We need the upper housing of a bench photometer, 1,500 a year. It covers an aluminium bed and forms the sample well, where water and ethanol get spilled. Electrics lie below. Rooms are at 5 to 40 °C.

Datum: bed top, on the axis of the sample changer's shaft; x to the right seen from behind, y to the front. The bed has M4 threads at (-77, -2), (99, -67), (-50, 105), (-299, -219), (-299, -117) and (-119, -117), and a 5 mm hole at (-79, -42). The changer's hub has a 60 mm flange, underside 9.5 up. A light beam crosses the well along x at y 45, 24.5 up, between lens blocks at x -66 and 75. The lid's hinge axis is at y -114, 131 up. Drain pipes with 12 mm mouths open 10 below the datum at (55, -51) and (94, -123). A silicone hose of 8 mm bore, 11 mm outside and 130 mm long leads down into the second one. A console slopes 22° at the front left; a lamp cover lifts off behind it.

Spills over electrics decide the form: the well has to be one closed tub, so I mould the whole case in ABS V0 with 3 mm walls and 1° of draft. The well's floor is 2.5 mm thick and lies on the bed. Each beam port has a sill 7.5 mm above that floor. A collar of 52 mm bore rises 6.5 mm round the shaft, under the hub's flange, so drips fall outside it. The well and the trough behind the lid each end in a spout over a drain. The well's spout dips 4 mm into its pipe. The trough's ends 99 mm above its own, so the hose has to be pushed onto it, and then reaches 18 mm into the pipe; without the hose, spills would fall freely past the electrics.

ABS grows more than aluminium. The farthest screw is 282 mm from the 5 mm hole, and 20 K makes a difference of about 57e-6 × 282 × 20 = 0.32 mm. So one 4.8 mm peg in that hole locates the case, and the six screw holes are 5.2 mm, which leaves 0.6 mm all round. In the well these holes run through bosses as high as the sills, so they don't leak.

CAD program (CadQuery, mm):

```python
"""Top case. The brief's datum lies at (95, 247, 74) here; the axes point the same way."""

import cadquery as cq
from math import atan2, cos, radians, sin, tan


def polar(r, angle, centre=(0, 0)):
    return centre[0] + r * cos(radians(angle)), centre[1] + r * sin(radians(angle))


WALL = 3
FLANGE = 2.5
DRAFT = 1
EDGE_R = 2.5
HALF, CORNER_Y, FRONT_Y, PLINTH_IN = 227.5, 348, 381, 7.5
FRONT_R = (HALF**2 + (FRONT_Y - CORNER_Y) ** 2) / (2 * (FRONT_Y - CORNER_Y))
SEAM = 74
TOP = 215
CROWN_Y, CROWN_R, SLOPE = 118, 165, 22
WAVE = [(HALF, 37.5), (135, 36), (-25, 59), (-185, 83)]  # step between the two tiers, in plan
SHELF = [(-5, 162), (22, 166.5), (50, 179.5), (100, 195.5)]  # top of the rear tier, from the side
RIDGE_Y, RIDGE_Z, RIDGE_R, RIDGE_END = 133, 199.5, 19.5, 204
HOOD_Y, SKIRT_DROP, SKIRT_Y, REBATE = 147.5, 20, 328, 4
SPLIT_X = -9
COVER_Z = 93
TROUGH_X = 196
TROUGH_Z = 180
HINGES = (20, 170)
KNUCKLE_HOLES = [(-16, 144), (16, 144)]
KNUCKLE_SCREWS = [(x + dx, y) for x in HINGES for dx, y in KNUCKLE_HOLES]
DRAINS = [(189, 124), (150, 196)]
SPOUT_L = 14
WELL = [(8, 168), (204, 168), (204, 400), (8, 400)]
NOTCH_Y, NOTCH_W, NOTCH_Z, NOTCH_R = 211.5, 48, 114, 10
BLANK_X = 212
BLANK_LAP = 1.4
GROOVES = [-203 + 14.7 * k for k in range(13)]
TABS, TAB_W = (-164, -67), 29
FASTENER = (GROOVES[10], 57)
INLET_X = 10
FRAME_W = 64
FRAME_Y = -7
FRAME_TOP = 119
PLATE_Y = -3.2
PLATE_T = 1.2
CASE_PEG = (16, 205)
WELL_SCREWS, SILL_H, COLLAR_D, COLLAR_H = [(18, 245), (194, 180), (45, 352)], 10, 52, 9
BAY_SCREWS = [(-204, 28), (-204, 130), (-24, 130)]
PANEL = cq.Plane((0, *polar(CROWN_R, 90 - SLOPE, (CROWN_Y, TOP - CROWN_R))), (1, 0, 0), (0, *polar(1, 90 - SLOPE)))
DECK = 11
CONSOLE_SCREWS = [(-190, 2), (-25, 2), (-25, 190), (-214, 150)]
BED_T, BEAM_Y, BEAM_Z, SHEET = 6, 292, 98.5, 1.5
UNDER = SEAM - BED_T
GRATING = (-180, BEAM_Y)
DEVIATION = 30
FOLD_ARM = 70
FOLD = polar(FOLD_ARM, -DEVIATION, GRATING)
SHIELD = (-184, -68, 27, 137)
CELL_R = 45
CHANGER = (95, BEAM_Y - CELL_R)

SIDE, REAR = "YZ", "XZ"  # sketches in (y, z) run along +x, those in (x, z) along -y


def prism(points, z0, z1, draft=0, r=0, grow=0, on="XY"):
    """Extrudes an outline from z0 to z1; it narrows by the draft on its way."""
    if draft < 0:  # widens on its way, so it is drawn from the wide end
        grow += abs(z1 - z0) * tan(radians(-draft))
        z0, z1, draft = z1, z0, -draft
    wire = cq.Wire.makePolygon([cq.Vector(*p) for p in points], close=True)
    if grow:
        wire = wire.offset2D(grow, "intersection")[0]
    if r:
        wire = wire.fillet2D(r, wire.Vertices())
    base = cq.Workplane(on).workplane(offset=z0)
    return base.newObject([wire.moved(base.plane.location)]).toPending().extrude(z1 - z0, taper=draft)


def block(x0, x1, y0, y1, *args, **more):
    return prism([(x0, y0), (x1, y0), (x1, y1), (x0, y1)], *args, **more)


def posts(places, d, z0, z1, draft=0, on="XY"):
    return cq.Workplane(on).workplane(offset=z0).pushPoints(places).circle(d / 2).extrude(z1 - z0, taper=draft)


def front(d, z0, z1, draft=0):
    """All that lies behind the bowed front."""
    return posts([(0, FRONT_Y - FRONT_R)], 2 * (FRONT_R - d), z0, z1, draft)


def roof(d):
    """All that lies under the crown and the slope."""
    centre, r = (CROWN_Y, TOP - CROWN_R), CROWN_R - d
    rear = polar(r, 165 - SLOPE, centre)
    crest = polar(r, 90 - SLOPE, centre)
    foot = polar(260, -SLOPE, crest)
    return (
        cq.Workplane(SIDE)
        .workplane(offset=-300)
        .moveTo(*rear)
        .threePointArc(polar(r, 127.5 - SLOPE, centre), crest)
        .lineTo(*foot)
        .lineTo(foot[0], 0)
        .lineTo(rear[0], 0)
        .close()
        .extrude(600)
    )


def upper_tier(d, drop):
    plan = cq.Workplane("XY", origin=(0, 0, SEAM)).moveTo(*WAVE[0]).lineTo(*WAVE[1])
    heading = atan2(WAVE[1][1] - WAVE[0][1], WAVE[1][0] - WAVE[0][0])
    for (x0, y0), (x1, y1) in zip(WAVE[1:], WAVE[2:]):
        plan = plan.tangentArcPoint((x1, y1), relative=False)
        heading = 2 * atan2(y1 - y0, x1 - x0) - heading
    x, y = WAVE[-1]
    plan = plan.lineTo(-HALF, y + (-HALF - x) * tan(heading)).lineTo(-HALF, 450).lineTo(HALF, 450).close()
    if d:
        plan = plan.offset2D(-d, "intersection")
    tier = plan.extrude(150, taper=DRAFT).intersect(front(d, SEAM, SEAM + 150, DRAFT)).intersect(roof(drop))
    if not d:
        tier = tier.edges().filter(lambda e: e.BoundingBox().zmin > SEAM + 1).fillet(EDGE_R)
    return tier


def lower_tier(d):
    side = (
        cq.Workplane(SIDE)
        .workplane(offset=-300)
        .moveTo(*SHELF[0])
        .threePointArc(SHELF[1], SHELF[2])
        .tangentArcPoint(SHELF[3], relative=False)
        .lineTo(SHELF[3][0], 0)
        .lineTo(SHELF[0][0], 0)
        .close()
    )
    if d:
        side = side.offset2D(-d, "intersection")
    tier = block(PLINTH_IN - HALF, HALF - PLINTH_IN, 0, 150, SEAM, SEAM + 150, DRAFT, grow=-d).intersect(side.extrude(600))
    if not d:
        tier = tier.edges().filter(lambda e: e.BoundingBox().zmin > SEAM + 1 and e.Center().y < 90).fillet(EDGE_R)
    return tier


def ridge(d):
    end, crest = RIDGE_END - 1.8 * d, RIDGE_Z + RIDGE_R
    outline = [(-end - 15, crest - 10), (-end - 15, RIDGE_Z + 3), (end + 15, RIDGE_Z + 3), (end + 15, crest - 10), (end - 3, crest + 2), (3 - end, crest + 2)]
    return posts([(RIDGE_Y, RIDGE_Z)], 2 * (RIDGE_R - d), -HALF, HALF, on=SIDE).intersect(prism(outline, 0, -200, on=REAR))


def form(d):
    return upper_tier(d, d).union(lower_tier(d)).union(ridge(d))


def hood(grow, y0, z0):
    """The room of lid and console, with their side and front skirts."""
    cheek = roof(SKIRT_DROP + grow).intersect(
        prism([(0, 60), (SKIRT_Y - grow + 1, 60), (SKIRT_Y - grow - 11, 210), (0, 210)], -300, 300, on=SIDE)
    )
    return prism([(y0 + 2, z0), (450, z0), (450, 330), (y0 - 2, 330)], -290, 290, on=SIDE).cut(cheek)


def rim(d):
    return block(SPLIT_X + 1, HALF, HOOD_Y - 1, 400, 0, 250, grow=-d).intersect(front(d, 0, 250))


def well(d):
    floor = SEAM + FLANGE - d
    return (
        prism(WELL, TOP, floor, DRAFT, grow=d)
        .intersect(front(17 - d, TOP, floor, DRAFT))
        .cut(block(-20, 63, 150, 178, UNDER, 147 - d, DRAFT, grow=-d))  # over the spare port
        .cut(block(-20, 33, 267, 400, UNDER, 144 - d, DRAFT, r=5 - d, grow=-d))  # over the condenser lens
        .cut(prism([(176, 244), (240, 244), (240, 400), (166, 400), (166, 275)], UNDER, 135 - d, DRAFT, grow=-d))  # over the detector
    )


def notch_outline(top):
    flare = (top - NOTCH_Z) * tan(radians(DRAFT))
    return [(NOTCH_Y + side * (NOTCH_W / 2 + more), z) for side, more, z in ((-1, 0, NOTCH_Z), (1, 0, NOTCH_Z), (1, flare, top), (-1, flare, top))]


def case_form(d):
    return (
        form(d)
        .cut(hood(d, HOOD_Y - d, SEAM + FLANGE - d))
        .union(upper_tier(REBATE + d, REBATE + d * 4 / 3))
        .cut(block(-300, SPLIT_X + 4, -50, 300, -DECK - d, 40, 2 * DRAFT, grow=d, on=PANEL))  # deck under the console
        .cut(block(-300, SPLIT_X, -50, HOOD_Y + 3, 230, SEAM + FLANGE - d, DRAFT, grow=d))  # lamp bay
        .cut(block(-50, TROUGH_X, RIDGE_Y - 17.8, HOOD_Y + 3, 230, TROUGH_Z + 8 - d, DRAFT, grow=d))  # the lid's tail swings here
        .cut(block(SPLIT_X + 2.5, TROUGH_X, RIDGE_Y - 17.8, HOOD_Y + 3, 230, TROUGH_Z - d, DRAFT, grow=d))  # a dam keeps spills from the lamp bay
        .union(block(INLET_X - FRAME_W / 2, INLET_X + FRAME_W / 2, FRAME_Y, 38, SEAM, FRAME_TOP - d, DRAFT, grow=-d))
        .cut(well(d))
        .cut(prism(notch_outline(240), 190, 240, r=NOTCH_R + d, grow=d, on=SIDE))
    )


GRILLE = [(23.5, SEAM - 1), (111, SEAM - 1), (110, 102), (26, 102)]
WELL_PORTS = [(26, 33.8, BEAM_Y - 10, BEAM_Y + 10), (165.2, 173, BEAM_Y - 10, BEAM_Y + 10), (12, 36, 172, 178.8)]

kerb = form(0).cut(form(WALL)).intersect(block(-300, INLET_X - FRAME_W / 2 + 2, -50, HOOD_Y + 2.5, SEAM, COVER_Z))

# A band round the sample well: the lid's rib dips into a groove there and shuts out the light.
groove = rim(6.5).cut(rim(10.5)).cut(roof(REBATE + 2))

# for the side blank
slot = prism(notch_outline(240), 205, 220, r=NOTCH_R + BLANK_LAP, grow=BLANK_LAP, on=SIDE).intersect(
    block(BLANK_X, BLANK_X + SHEET, 150, 270, NOTCH_Z - WALL, 225, -0.6, grow=0.2)
)

# either side of the side notch
rebate = block(219.6, 240, NOTCH_Y - 35, NOTCH_Y + 35, 230, 140, DRAFT).cut(roof(SKIRT_DROP))

# the well is a tub: each opening in it has a sill, and only the drain has none
sills = cq.Workplane("XY")
for port in WELL_PORTS:
    sills = sills.union(block(*port, SEAM, SEAM + SILL_H, DRAFT, grow=FLANGE))
sills = (
    sills.intersect(well(WALL / 2))
    .union(posts(WELL_SCREWS, 10, SEAM + 1, SEAM + SILL_H, DRAFT))
    .union(posts([CHANGER], COLLAR_D + 2 * FLANGE, SEAM + 1, SEAM + COLLAR_H, DRAFT))
)

p = case_form(0).cut(case_form(WALL)).cut(groove).cut(slot).cut(rebate).union(sills).union(kerb)

for x in TABS:
    p = p.union(prism([(x - 20, 1), (x - 15, -2.6), (x + 15, -2.6), (x + 20, 1)], SEAM, COVER_Z, DRAFT))
for x in TABS:
    p = p.cut(block(x - TAB_W / 2, x + TAB_W / 2, 0.4, 4.5, SEAM + FLANGE, COVER_Z + 1, -DRAFT, grow=0.2))

# Half of the inlet's frame: window, middle pad, and two ribs that make a slot for the plate.
p = p.union(block(INLET_X - 7.5, INLET_X + 7.5, FRAME_Y - 0.5, FRAME_Y + 2.5, 109, FRAME_TOP + 0.5, DRAFT))
p = p.cut(block(INLET_X - 25, INLET_X + 25, FRAME_Y - 3, FRAME_Y + 5.5, SEAM, 109, DRAFT))
for side in (-1, 1):
    x = INLET_X + side * (FRAME_W / 2 - 4.5)
    p = p.union(block(x - 3, x + 3, PLATE_Y + PLATE_T + 0.1, PLATE_Y + 3.6, FRAME_TOP - 2, FRAME_TOP - 19, 0.6))

p = p.cut(prism(GRILLE, 210, 240, on=SIDE).edges("|X and >Z").fillet(5))

# Openings of the top case that the core forms: beam ports, the spare port, and notches under the tabs' pockets.
for port in (*WELL_PORTS, (FOLD[0] - 12, FOLD[0] + 12, 140, 156)):
    p = p.cut(block(*port, SEAM - 1, BEAM_Z + 10, DRAFT))
for x in TABS:
    p = p.cut(block(x - TAB_W / 2, x + TAB_W / 2, -6, -1.2, SEAM - 1, SEAM + 3.5, DRAFT))
p = p.cut(posts([CHANGER], COLLAR_D, SEAM + COLLAR_H, SEAM, DRAFT))

for at, z in zip(DRAINS, (TROUGH_Z - WALL, SEAM)):
    p = p.union(posts([at], 8.6, z, z - SPOUT_L, 0.6))
    p = p.cut(posts([at], 5.2, z - SPOUT_L, z + WALL, 0.6))

console_holes = [PANEL.toWorldCoords((u, v, -DECK - WALL / 2)) for u, v in CONSOLE_SCREWS]
p = (
    p.union(posts(KNUCKLE_SCREWS, 6.6, TROUGH_Z - WALL, TROUGH_Z - 9.5, DRAFT))
    .cut(posts(KNUCKLE_SCREWS, 2.3, TROUGH_Z, TROUGH_Z - 7.5))
    .cut(block(*SHIELD, SEAM, SEAM + FLANGE, grow=0.5))  # locates the lamp shield
    .cut(block(SHIELD[1], -21, FASTENER[1] - 18, FASTENER[1] + 18, SEAM, SEAM + FLANGE))
    .cut(block(-204, -42, 186, 330, 120, 200, DRAFT, r=6))  # under display and keys
    .cut(posts([(at.x, at.y) for at in console_holes], 4.6, 115, 200))
    .cut(posts(WELL_SCREWS + BAY_SCREWS, 5.2, SEAM, SEAM + SILL_H))  # the peg locates the case; these leave room for its shrinkage
    .union(posts([CASE_PEG], 4.8, SEAM, SEAM - 9, DRAFT))
)

result = p
```
